Operators start, reset and switch on the robot with three push buttons on the sloping shoulder of its plastic hood. We need the piece that carries them there.

The hood has an opening of 104 x 20 mm with 5 mm corners, in a wall 3 mm thick. The wall is nearly flat: from the middle of the opening it falls away by about 0.6 mm toward the two upper corners. Its cut edge is routed and should not show. The buttons have an M12 x 0.75 body, a rim 14 mm in diameter and 1.5 mm high, and a nut behind that is 14 mm across flats. Space them 32 mm apart along the opening, so that a thumb hits only one. Their rims should not stand out where a passing parcel or sleeve could catch them.

Thumb pressure is the only load. 100 a year.

A stepped plate does the job: a plug that fills the opening and a frame that hides its edge. At 100 a year I print it in black PA12, which needs neither tool nor paint.

The plug is 103.5 x 19.5 mm, a quarter of a millimetre smaller than the opening on each side, and 3 mm deep like the wall. The frame is 110 x 26 mm and stands 1.5 mm high, so it covers the cut edge by 3 mm all round. The buttons' nuts clamp only the panel, so the frame's underside is glued to the hood with methacrylate adhesive, on primer on the PA12 side. The adhesive also fills the 0.6 mm under the upper corners.

Inside the frame a recess of 100 x 16 mm goes down to the plug's face. The 14 mm rims sit in it with 1 mm to spare on each side, flush with the frame. Three holes of 12.3 mm, 32 mm apart, take the buttons. The nuts clamp on 3 mm of solid nylon.

The model, in build123d:

```python
"""Button panel."""

import functools
from build123d import *

WALL = 3
PANEL_L, PANEL_W, PANEL_R, PANEL_RIM, BUTTON_PITCH, BUTTON_D = 104, 20, 5, 3, 32, 12


def holes(plane, spots, d, depth):
    """Cuts round holes from a plane, against its normal."""
    with BuildSketch(plane) as pattern:
        with Locations(*spots):
            Circle(d / 2)
    extrude(pattern.sketch, amount=-depth, mode=Mode.SUBTRACT)


BUTTONS = [(k * BUTTON_PITCH, 0) for k in (-1, 0, 1)]


@functools.cache
def make_button_panel():
    with BuildPart() as panel:
        with BuildSketch():
            RectangleRounded(PANEL_L + 2 * PANEL_RIM, PANEL_W + 2 * PANEL_RIM, PANEL_R + PANEL_RIM)
        extrude(amount=1.5)
        with BuildSketch():
            RectangleRounded(PANEL_L - 0.5, PANEL_W - 0.5, PANEL_R)
        extrude(amount=-WALL)
        with BuildSketch():  # the buttons lie sunk
            RectangleRounded(PANEL_L - 4, PANEL_W - 4, PANEL_R - 1)
        extrude(amount=1.5, mode=Mode.SUBTRACT)
        holes(Plane.XY, BUTTONS, BUTTON_D + 0.3, WALL)
    return panel.part


result = make_button_panel()
```
